A driven carriage positions bar ends for punching through this plate, which must reach ahead of it and set holes as close as 12 mm to the bar's end. From the carriage's middle at full travel, with heights above the bar's table, two M5 screws come down at 45 mm ahead and behind, 48 mm to the left; the punch axis is 408 mm ahead and 156 mm left, and a fixed 100 mm hub stands 408 mm ahead and 5 mm right. Around the punch a 42 mm sleeve rests 36.5 mm up and descends onto bars as thin as 3 mm; the plate pushes with 360 N, must leave 25 mm to hub and resting sleeve, and is needed 200 times a year.

The stop face has to stand 408 - 12 = 396 mm ahead. The plate slides 1 mm above the table, and the resting sleeve allows a top no higher than 11.5 mm, so it is 10 mm thick. Over that reach it sags only about 0.1 mm. C45 resists the knocks of bar ends better than mild steel.

A straight inner edge would run into the hub: its corner would be 48.5 mm from the hub's axis, and the hub's radius is 50 mm. The edge therefore slants from 42 to 90 mm left over the last 110 mm, which leaves about 42 mm.

Near the punch the sleeve comes down over the plate's tip. A milled recess, 2 mm wider than the sleeve all round, leaves a lip only 1.5 mm thick there. Its top is 2.5 mm above the table, below the thinnest bar.

The outline is laser cut, and the M5 threads use the full 10 mm.

The part in FreeCAD (millimetres):

```python
"""Left stop plate."""

import math
import FreeCAD as App
import Part
from FreeCAD import Vector

SIDES = (-1, 1)
PITCH = {5: 0.8}
PUNCH = Vector(110, 1076, 0)
TOOL_D = 42
STOP_HOME = 48
WING_L = 120
WING_Y = (42, 54)
WING_Z = (35, 62)
FINGER_T = 10
FINGER_LIFT = 1
FINGER_W = 114
FINGER_TOE = 45
PUNCH_FINGER_L, PUNCH_FINGER_REACH, FINGER_TAPER = 396, 190, (110, 90)  # it gauges from 12 to 1012 before the punch, and its inner edge falls away past the turret's hub
SLEEVE_RECESS, FINGER_LIP = TOOL_D + 4, 1.5  # under the sleeve its tip is lower than the thinnest bar
LENGTH_STOP = Vector(-1346, 920, 0)
LENGTH_STOP_TRAVEL = 1000
WING_HOLES = [Vector(a * 45, sum(WING_Y) / 2, WING_Z[1] - 6) for a in SIDES]
SCREW_D, SCREW_LENGTH = 5, 55


def outline(corners, z):
    """A face through corners (x, y), or (x, y, radius) where they are rounded."""
    points = [Vector(corner[0], corner[1], z) for corner in corners]
    paths = []
    for i, corner in enumerate(corners):
        p = points[i]
        if len(corner) == 2:
            paths.append([p])
            continue
        radius = corner[2]
        u = (points[i - 1] - p).normalize()
        v = (points[(i + 1) % len(points)] - p).normalize()
        half = u.getAngle(v) / 2
        setback = radius / math.tan(half)
        middle = p + (u + v).normalize() * (radius / math.sin(half) - radius)
        paths.append([p + u * setback, middle, p + v * setback])

    edges = []
    for i, path in enumerate(paths):
        edges.append(Part.LineSegment(paths[i - 1][-1], path[0]).toShape())
        if len(path) == 3:
            edges.append(Part.Arc(*path).toShape())
    return Part.Face(Part.Wire(edges))


def prism(corners, start, end):
    """An outline extruded along z."""
    return outline(corners, start).extrude(Vector(0, 0, end - start))


def rounded(x, y, radius):
    return [(x[0], y[0], radius), (x[1], y[0], radius), (x[1], y[1], radius), (x[0], y[1], radius)]


def tapped(places):
    """Tapped holes, two pitches deeper than the screws reach."""
    depth = SCREW_LENGTH + 2 * PITCH[SCREW_D]
    return [Part.makeCylinder(SCREW_D / 2, depth, place, Vector(0, 0, -1)) for place in places]


def sleeve_recess():
    """Round the punch, as the length stop's finger stands at the end of its travel."""
    center = PUNCH - LENGTH_STOP - Vector(STOP_HOME + LENGTH_STOP_TRAVEL, 0, 0)
    x, y = center.x, center.y
    r = SLEEVE_RECESS / 2
    return rounded((x - r, x + r), (y - r, y + r), r - 3)


length = PUNCH_FINGER_L
reach = PUNCH_FINGER_REACH
heel = [(PUNCH_FINGER_L - FINGER_TAPER[0], WING_Y[0]), (PUNCH_FINGER_L, FINGER_TAPER[1])]

corners = [(-WING_L / 2, WING_Y[0]), *heel, (length, reach, 3), (length - FINGER_TOE, reach, 3), (length - FINGER_TOE, FINGER_W, 6), (-WING_L / 2, FINGER_W, 3)]
finger = prism(corners, FINGER_LIFT, FINGER_LIFT + FINGER_T)
finger = finger.cut(prism(sleeve_recess(), FINGER_LIFT + FINGER_LIP, FINGER_LIFT + FINGER_T))
finger = finger.cut(tapped(WING_HOLES))

result = finger.removeSplitter()
Part.show(result)
```
